A robot arm's shoulder stands between two supports on a turret plate. The other support locates it and takes its torque; this one steadies the free end and mustn't push the arm sideways. Datum: shoulder axis, at this support's inner face; mm.

- Bearing 150 × 176 × 13, already on the arm, lies 1 to 14 outward.
- The arm's motor cover, 141 diameter, passes through to 52.5 outward.
- Turret plate: top face 95 below the axis, reaching 56 outward and 121 fore and aft. M10 screws at 39 outward, at ±67 and ±85 fore and aft, put in from above.
- Load: up to 3.4 kN fore and aft at the axis, when the turret turns at its peak.
- A 14 mm cable is clipped behind it by an M5 screw, 12 below the axis and 13 outward.
- Outdoors; 30 a year.

The bearing must be free to find its own place. Its seat is 176.08 mm, a slide fit, and 16 deep, so 2 mm stays free behind the ring. There are no dowels: the support is slid over the bearing, lines itself up fore and aft, and is then bolted down. Its height can't adjust, as the foot stands on the plate. The play allows 0.04 mm up or down, so the seat must match the bearing's height that closely, with shims under the foot if it is low, or a skim off the foot if it is high.

It is milled from 6061 plate, from both sides. The outline is an arch of 104 radius with legs splayed to a foot 234 long. That leaves 16 mm of metal round the bearing, but only 7 below it (95 − 88), where the foot rests on the turret plate.

From outside, a pocket 28 deep leaves a web of 25, a rim of 12 and a sole of 14. The screws stand in the pocket, where a key reaches them. At 3.4 kN × 95 mm the most loaded screw sees about 0.8 kN, little for M10.

A 156 hole clears the motor cover by 7.5 all round and leaves a lip behind the bearing. The clip's thread goes 11 deep into the rear flank, short of the seat.

The part in CadQuery (millimetres):

```python
"""Far support. It has no dowels: the bearing aligns it fore and aft before its screws are tightened."""

import math
import cadquery as cq

CLEARANCE = {3: 3.6, 4: 4.5, 5: 5.5, 6: 6.6, 8: 9, 10: 11, 14: 15.5}
DECK_Z = 568
SLEW_H = 35
PLATE_Z = DECK_Z + SLEW_H + 1
PLATE_T = 28
SHOULDER_Z = 727
SUPPORT_IN, SUPPORT_T, SUPPORT_R, SUPPORT_FOOT, SUPPORT_POCKET, SUPPORT_RIM, SUPPORT_SOLE = 114, 53, 104, 117, 28, 12, 14
SUPPORT_H = SHOULDER_Z - PLATE_Z - PLATE_T
SUPPORT_SCREW_X = SUPPORT_IN + SUPPORT_T - SUPPORT_POCKET / 2
FAR_BEARING, FAR_PLAY, FAR_FLOAT, FAR_SCREW_YS = (150, 176, 13), 0.08, 2, (-85, -67, 67, 85)  # its outer ring slides in the support, with this much play and room behind it
TRUNK_CLIP = (-25, 13)  # its screw on the far support's rear flank: below the arch, from the inner face


def polar(r, angle):
    return r * math.cos(math.radians(angle)), r * math.sin(math.radians(angle))


SUPPORT_WEB = SUPPORT_T - SUPPORT_POCKET
FAR_SCREWS = [(SUPPORT_SCREW_X, y) for y in FAR_SCREW_YS]


def splay(radius, foot, drop):
    return math.degrees(math.acos(radius / math.hypot(foot, drop)) - math.atan2(drop, foot))


def arch(radius, foot, drop, z=0):
    """An arch whose legs splay out to the foot."""
    tangent = polar(radius, splay(radius, foot, drop))
    return (
        cq.Workplane("XY", origin=(0, 0, z))
        .moveTo(-foot, -drop)
        .lineTo(foot, -drop)
        .lineTo(*tangent)
        .threePointArc((0, radius), (-tangent[0], tangent[1]))
        .close()
    )


def support(screws):
    """Origin on the shoulder's axis in the inner face; z outward, y up."""
    pocket = (
        arch(SUPPORT_R - SUPPORT_RIM, SUPPORT_FOOT - SUPPORT_RIM - 1, SUPPORT_H - SUPPORT_SOLE, SUPPORT_WEB)
        .extrude(SUPPORT_POCKET)
        .edges("|Z")
        .edges("<Y")
        .fillet(10)
    )
    holes = (
        cq.Workplane("XZ", origin=(0, -SUPPORT_H, 0))
        .pushPoints([(y, x - SUPPORT_IN) for x, y in screws])
        .circle(CLEARANCE[10] / 2)
        .extrude(-SUPPORT_SOLE)
    )
    return arch(SUPPORT_R, SUPPORT_FOOT, SUPPORT_H).extrude(SUPPORT_T).cut(pocket).cut(holes)


bearing_seat = cq.Workplane("XY").circle((FAR_BEARING[1] + FAR_PLAY) / 2).extrude(1 + FAR_BEARING[2] + FAR_FLOAT)
bore = cq.Workplane("XY").circle((FAR_BEARING[0] + 6) / 2).extrude(SUPPORT_WEB)
clip_hole = (
    cq.Workplane("YZ", origin=(SUPPORT_R, *TRUNK_CLIP))
    .circle(5 / 2)
    .extrude(-11)
    .rotate((0, 0, 0), (0, 0, 1), splay(SUPPORT_R, SUPPORT_FOOT, SUPPORT_H))
)

result = support(FAR_SCREWS).cut(bearing_seat).cut(bore).cut(clip_hole)
```
